We need the upper seat for a suspension spring, which also guides the screw that keeps the spring captive. Take the underside of the steel tab above it as datum.

The tab is 4 mm thick and has a 14.3 mm hole on the spring's axis. A 24 mm washer lies on top of the tab and must bear on steel, not on your part. The spring is 28 mm outside, of 2.5 mm wire, and pushes up with 85 N at rest and 136 N at full bump. An 8 mm shoulder screw runs through the middle. It moves 2 mm down and 13.8 mm up from rest, without grease, in floor dust. The moving lower cup's top is 42 mm below the datum at rest and rises with the screw.

Make 6,000 a year.

The part locates the spring, takes its push and serves as a dry bush, so I choose acetal, which slides on steel without grease. It is turned from bar in two chuckings. Its wall is almost 7 mm thick, which would sink in a mould.

- A flange 28 mm across and 2 mm thick carries the end coil against the tab.
- Below it a 22 mm pilot fits the spring's 23 mm inside. A 1 mm chamfer leads the coils on.
- The pilot ends 26 mm below the tab. The cup comes up to 42 − 13.8 = 28.2 mm, so 2.2 mm remains.
- A 14 mm spigot centres the guide in the tab. It is 3.5 mm long, shorter than the tab is thick, so the washer rests on steel.
- The 8.2 mm bore runs the full 29.5 mm, which keeps the screw from tilting.

CAD program (OpenSCAD, mm):

```openscad
// Spring guide. The spring's upper seat and the shoulder screw's bush; the spring presses its face z = 0 under the girder's tab.

$fn = 96;

SPRING_OUTER = 28;
ROD = [8, 50];
SPRING_PILOT = 22;
GUIDE = [2, 24, 14, 3.5];
GUIDE_BORE = ROD[0] + 0.2;

thick = GUIDE[0];
long = GUIDE[1];
spigot = GUIDE[2];
spigot_long = GUIDE[3];
pilot_chamfer = 1;
spigot_chamfer = 0.5;

module guide() {
    rotate_extrude()
        polygon([
            [GUIDE_BORE / 2, -thick - long],
            [SPRING_PILOT / 2 - pilot_chamfer, -thick - long],
            [SPRING_PILOT / 2, -thick - long + pilot_chamfer],
            [SPRING_PILOT / 2, -thick],
            [SPRING_OUTER / 2, -thick],
            [SPRING_OUTER / 2, 0],
            [spigot / 2, 0],
            [spigot / 2, spigot_long - spigot_chamfer],
            [spigot / 2 - spigot_chamfer, spigot_long],
            [GUIDE_BORE / 2, spigot_long]
        ]);
}

guide();
```
